- Closes the side brush's gearbox in a floor robot and carries the motor on top.
- Datum: the brush's axis at the gearbox's rim; x forward, y left, z up.
- Gearbox, moulded in PC-ABS V0: four joined round rooms. Radius 6.65 at (0, 0); 8.65 at (-7.90, 0.97) and (-16.81, -3.57); 10.7 at (-25.47, -8.57), the motor's axis. Holes for 2 mm screws at (-22.3, 6.0) and (-0.5, -8.3).
- Gear pins, 1.2 mm, on the two middle axes: tops at z = -0.2 on the nearer one and +0.6 on the farther. Upper gear faces at -3.7 and -1.2.
- Motor: 24.4 mm across, 6 mm boss, two M1.6 threads 17 mm apart, square to the heading of 210°. Its pinion spans 2.2 to 5.4 mm from its face and must cover gear teeth from z = -3.2 to -1.2.
- A jammed brush puts about 12 N on the last gear mesh.
- 50,000 a year.

The pinion decides the plate's thickness: between 1.0 and 2.2 mm it still covers the gear's teeth. I take 1.4 mm, which also leaves an M1.6 × 3 screw 1.6 mm of thread in the motor.

The cover is moulded in the gearbox's own PC-ABS V0, so both grow alike when warm and the pins stay parallel. Two mould plates, parted at the upper face, suffice.

Its outline follows the four rooms, 1.2 mm beyond their edges, with an ear at each screw.

Underneath, two bosses hold the upper ends of the gear pins. They are 1.1 and 3.6 mm long and stop 0.1 mm above the gears, which keeps these from climbing. The longer one holds its pin over 3.4 mm; it belongs to the gear that feels the 12 N.

Two curved tongues, 1.2 mm high, fit the end rooms with 0.1 mm of play. Being at opposite ends, they fix both position and angle before the screws are driven.

CAD program (CadQuery, mm):

```python
"""Brush cover, drawn in the robot's own frame: the origin lies on the floor between the wheels, and the brief's datum at (59.5, -40, 20.1). The axes point the same way."""

import math
import cadquery as cq

TALL_DRAFT = 0.6  # on deep walls and ribs
CLEAR = {1.6: 1.8, 1.7: 2.0, 2: 2.3, 2.6: 3.0}
BOSS = {1.7: 3.8, 2: 4.4, 2.6: 5.6}
MODULE = 0.4
PINION_TEETH, GEAR_TEETH, BRUSH_GEAR_TEETH = 10, 40, 30
STAGE = MODULE * (PINION_TEETH + GEAR_TEETH) / 2
PINION_W = 3.2
GEAR_W = 2
GEAR_PIN_D, GEAR_PIN_L = 1.2, 10
PLATE = 1.4  # the wall that a motor is screwed to
GEARS_AT = (-7.8, -10.3)
GEAR_PINS_AT = (-10.8, -11.6)
R_GEAR_ROOM = 8.65
FLAT_MOTOR_SCREW = 8.5
FLAT_MOTOR_BOSS = 6
BRUSH = (59.5, -40)
BRUSH_TRAIN, Z_BRUSH_MOTOR = (173, 207, 210), 21.5  # headings from each gear to the next
BRUSH_COVER_SCREWS = [(37.2, -34), (59, -48.3)]


def polar(r, degrees, about=(0, 0)):
    return about[0] + r * math.cos(math.radians(degrees)), about[1] + r * math.sin(math.radians(degrees))


def lean(height, angle=TALL_DRAFT):
    return abs(height) * math.tan(math.radians(angle))


def turned(*corners, at, start=0, arc=360):
    """Revolves (r, z) corners about a vertical axis through at."""
    ring = cq.Workplane("XZ").polyline(corners).close().revolve(arc, (0, 0), (0, 1))
    return ring.rotate((0, 0, 0), (0, 0, 1), start).translate((*at, 0))


def post(d, z0, z1, at):
    """A drafted boss that is d across at z1, and wider at z0."""
    return turned((0, z0), (d / 2 + lean(z1 - z0), z0), (d / 2, z1), (0, z1), at=at)


def seat(d, mouth, floor, lead, at):
    """A straight hole with a lead-in."""
    return turned((0, floor), (d / 2, floor), (d / 2, mouth + math.copysign(lead, floor - mouth)), (d / 2 + lead, mouth), (0, mouth), at=at)


def hoop(r0, r1, z0, z1, at, start, arc):
    return turned((r0, z0), (r1, z0), (r1, z1), (r0, z1), at=at, start=start, arc=arc)


SECOND_GEAR = polar(MODULE * (PINION_TEETH + BRUSH_GEAR_TEETH) / 2 - 0.04, BRUSH_TRAIN[0], BRUSH)  # set closer, since the load opens the journal's play
FIRST_GEAR = polar(STAGE, BRUSH_TRAIN[1], SECOND_GEAR)
BRUSH_MOTOR = polar(STAGE, BRUSH_TRAIN[2], FIRST_GEAR)
Z_BRUSH_COVER = Z_BRUSH_MOTOR - PLATE


def discs(d, *places):
    """Round pieces as thick as the plate, for bosses and through holes."""
    return cq.Workplane("XY", origin=(0, 0, Z_BRUSH_COVER)).pushPoints(places).circle(d / 2).extrude(PLATE)


def gearbox_plate(wall):
    rooms = [(BRUSH, 6.65), (SECOND_GEAR, R_GEAR_ROOM), (FIRST_GEAR, R_GEAR_ROOM), (BRUSH_MOTOR, FLAT_MOTOR_SCREW + 2.2)]
    plate = cq.Workplane("XY")
    for at, r in rooms:
        plate = plate.add(discs(2 * (r + wall), at))
    return plate.combine()


motor_screws = [polar(FLAT_MOTOR_SCREW, BRUSH_TRAIN[2] + side, BRUSH_MOTOR) for side in (90, -90)]

cover = (
    gearbox_plate(1.2)
    .union(discs(BOSS[2] + 0.4, *BRUSH_COVER_SCREWS))
    .cut(discs(CLEAR[2], *BRUSH_COVER_SCREWS))
    .cut(discs(FLAT_MOTOR_BOSS + 0.1, BRUSH_MOTOR))
    .cut(discs(CLEAR[1.6], *motor_screws))
)

# tongues that locate it
cover = cover.union(
    hoop(FLAT_MOTOR_SCREW + 1, FLAT_MOTOR_SCREW + 2.1, Z_BRUSH_COVER - 1.2, Z_BRUSH_COVER, at=BRUSH_MOTOR, start=BRUSH_TRAIN[2] - 55, arc=110)
).union(
    hoop(5.4, 6.55, Z_BRUSH_COVER - 1.2, Z_BRUSH_COVER, at=BRUSH, start=BRUSH_TRAIN[0] + 120, arc=120)
)

# Bosses that hold the two gear pins, on the motor's plate
for at, gear, end in zip([FIRST_GEAR, SECOND_GEAR], GEARS_AT, GEAR_PINS_AT):
    mouth = Z_BRUSH_MOTOR + gear + PINION_W + GEAR_W + 0.1
    cover = cover.union(post(3.1, Z_BRUSH_COVER, mouth, at))
    cover = cover.cut(seat(GEAR_PIN_D + 0.03, mouth, Z_BRUSH_MOTOR + end + GEAR_PIN_L + 0.05, 0.15, at))

result = cover
```
